- Backbone of a dispenser's upright axis; 300 a year.
- Datum: ball screw axis and lower end face.
- Behind it: a carriage face 34 back. M5 threads 9.5 each side and 4 mm dowels on centre, all at heights 72 and 164.
- Two rails, 9 x 155, seated 26 back, centred 19 each side at height 149.5; M3 screws every 20.
- End plates at heights 0 and 263: M3 screws at -28, 0 and 28, 30 back.
- M4 screws from the front: bearing block, 25.5 each side at 236; lower stop, 25.5 right at 23 and 38.
- M4 screws from behind: cable bracket, 0 and 18 right at 238.6.
- Sensor lead: 15 left at 232.
- The slide is 61 wide; its arms pass outwards from 6.5 ahead of the axis.
- Load: 335 N of screw thrust; 5 kg carried 85 ahead.

A channel holds the rails, stiffens the axis and shields the screw, and its section changes only where the rails' shoulders end. So it is extruded in 6063-T6 and sawn to 263.

The back is 8 thick, exactly the space between rail seat and carriage. The M5 heads sink 5 into it and leave 3 under them. At rest the load's moment on that joint is 49 N x 119 mm = 5.8 N m; over 92 mm of screw spacing the upper pair carries 63 N. If the tool runs onto the work, the screw's full thrust acts at the same lever: 335 N x 119 mm = 39.9 N m, and the lower pair carries 433 N, or 217 N a screw. An M5 screw clamps with some 5 kN, so the joint stays shut.

The side walls are 3 thick and 62 apart inside, 0.5 clear of the slide at each side. They end 5 ahead of the axis, 1.5 short of the slide's arms.

A shoulder 2.5 wide and 1.2 high runs outside each rail. The channel is extruded with a full-length rib for each, and with 0.5 to spare on ribs and seats; beyond the rails' ends the ribs are milled off, so that bearing block and lower stop sit flat. Seats, shoulders and dowel holes are cut in one holding, so the rails need no aligning.

The part in OpenSCAD (millimetres):

```openscad
/* Z body. */

$fn = 96;
eps = 0.01;

function pm(half, middle = 0) = [middle - half, middle + half];
function grid(firsts, seconds) = [for (a = firsts, b = seconds) [a, b]];
function row(count, pitch, middle = 0) = [for (k = [0 : count - 1]) middle + (k - (count - 1) / 2) * pitch];
function about(middle, points) = [for (p = points) middle + p];

M3_PITCH = 0.5;
M5_CLEAR = 5.5;
M5_COUNTERBORE = 9.5;
PIN_PRESS = 0.02;
SLIP_4 = 4 + PIN_PRESS;
FOOT_H = 15;
WALL = 3;
RAIL_L = 155;
RAIL_W = 9;
RAIL_PITCH = 20;
RAIL_COUNT = 8;
SHOULDER_W = 2.5;
SHOULDER_H = 1.2;
COLUMN_H = 445;
BEAM_H = 88;
BEAM_Z = COLUMN_H - BEAM_H / 2;
X_RIB_SCREWS = grid(pm(9.5), pm(46));
X_RIB_DOWELS = grid([0], pm(46));
LINK_PITCH = 24;
BEND_PINS = 6;
BEND_STEP = 180 / BEND_PINS;
BEND_H = LINK_PITCH / tan(BEND_STEP / 2);  // between the chain's lower and upper runs
Z_W = 68;
Z_L = 263;
Z_BACK = 34;
Z_SEAT = 26;
Z_WALL_Y = -5;
Z_HANG = 118;
Z_DOWN = 94;
PAD_T = 2;
HEAD_Z = FOOT_H + BEAM_Z - Z_HANG;
Z_RAILS_X = pm(19);
Z_RAIL_Z = 149.5;
Z_RAIL_SCREWS = row(RAIL_COUNT, RAIL_PITCH);
Z_SHOULDER_X = Z_RAILS_X[1] + RAIL_W / 2;
Z_PORTS = grid(row(3, 28), [30]);
HOUSING_Z = 228;
HOUSING_SCREWS = grid(pm(25.5), [8]);
SENSOR_LEAD_HOLE = 6.3;
Z_SENSOR_AT = [-15, 4];
SLIDE_Z = 142;
Z_STOP_AT = [25.5, SLIDE_Z - Z_DOWN - PAD_T];
Z_STOP_SCREWS = grid([0], [-8, -23]);
CHAIN_BRACKET_T = 2;
CHAIN_BRACKET_X = 9;
CHAIN_BRACKET_SCREWS = grid(pm(9, CHAIN_BRACKET_X), [-11]);
CHAIN_BRACKET_Z = FOOT_H + COLUMN_H + BEND_H - CHAIN_BRACKET_T - HEAD_Z;

edge = Z_W / 2;
floor_t = Z_BACK - Z_SEAT;

// The corners of a symmetric outline from those of its right half.
function mirrored(half) = concat(half,
    [for (i = [len(half) - 1 : -1 : 0]) [-half[i][0], half[i][1], half[i][2]]]);

function xy(p) = [p[0], p[1]];
function toward(a, b) = (b - a) / norm(b - a);

// The arc in a square corner p between its neighbours a and b.
function corner(a, p, b, r, steps = 24) =
    let (u = toward(p, a), v = toward(p, b))
    [for (i = [0 : steps])
        let (t = 90 * i / steps)
        p + r * (u * (1 - sin(t)) + v * (1 - cos(t)))];

// A face through square corners [a, b, radius].
module outline(points) {
    n = len(points);
    polygon([for (i = [0 : n - 1])
        each corner(xy(points[(i + n - 1) % n]), xy(points[i]),
                    xy(points[(i + 1) % n]), points[i][2])]);
}

// Holes from the seat toward the back, at points [x, z].
module holes(d, points, depth = floor_t + eps) {
    for (p = points)
        translate([p[0], Z_SEAT - eps, p[1]])
            rotate([-90, 0, 0])
                cylinder(d = d, h = depth + eps);
}

module screw_holes(points, sink) {
    holes(M5_CLEAR, points);
    holes(M5_COUNTERBORE, points, sink);
}

// Blind threads; the tap drill runs three pitches deeper.
module tapped(size, pitch, points, depth) {
    for (p = points)
        translate([p[0], p[1], -eps]) {
            cylinder(d = size, h = depth + eps);
            cylinder(d = size - pitch, h = depth + 3 * pitch + eps);
        }
}

difference() {
    union() {
        linear_extrude(Z_L)
            outline(mirrored([
                [edge - WALL, Z_SEAT, 0.4],
                [edge - WALL, Z_WALL_Y, 0.5],
                [edge, Z_WALL_Y, 0.5],
                [edge, Z_BACK, 1]
            ]));

        // the rails' shoulders
        for (side = [0, 1])
            mirror([side, 0, 0])
                translate([Z_SHOULDER_X, Z_SEAT - SHOULDER_H, Z_RAIL_Z - RAIL_L / 2])
                    cube([SHOULDER_W, SHOULDER_H + eps, RAIL_L]);
    }

    holes(SLIP_4, about([0, Z_HANG], X_RIB_DOWELS));
    holes(3, about([0, Z_RAIL_Z], grid(Z_RAILS_X, Z_RAIL_SCREWS)));
    holes(4, about(Z_STOP_AT, Z_STOP_SCREWS));
    screw_holes(about([0, Z_HANG], X_RIB_SCREWS), sink = 5);
    holes(4, about([0, HOUSING_Z], HOUSING_SCREWS));
    holes(4, about([0, CHAIN_BRACKET_Z], CHAIN_BRACKET_SCREWS));
    holes(SENSOR_LEAD_HOLE, about([0, HOUSING_Z], [Z_SENSOR_AT]));

    tapped(3, M3_PITCH, Z_PORTS, 9);
    translate([0, 0, Z_L])
        mirror([0, 0, 1])
            tapped(3, M3_PITCH, Z_PORTS, 9);
}
```
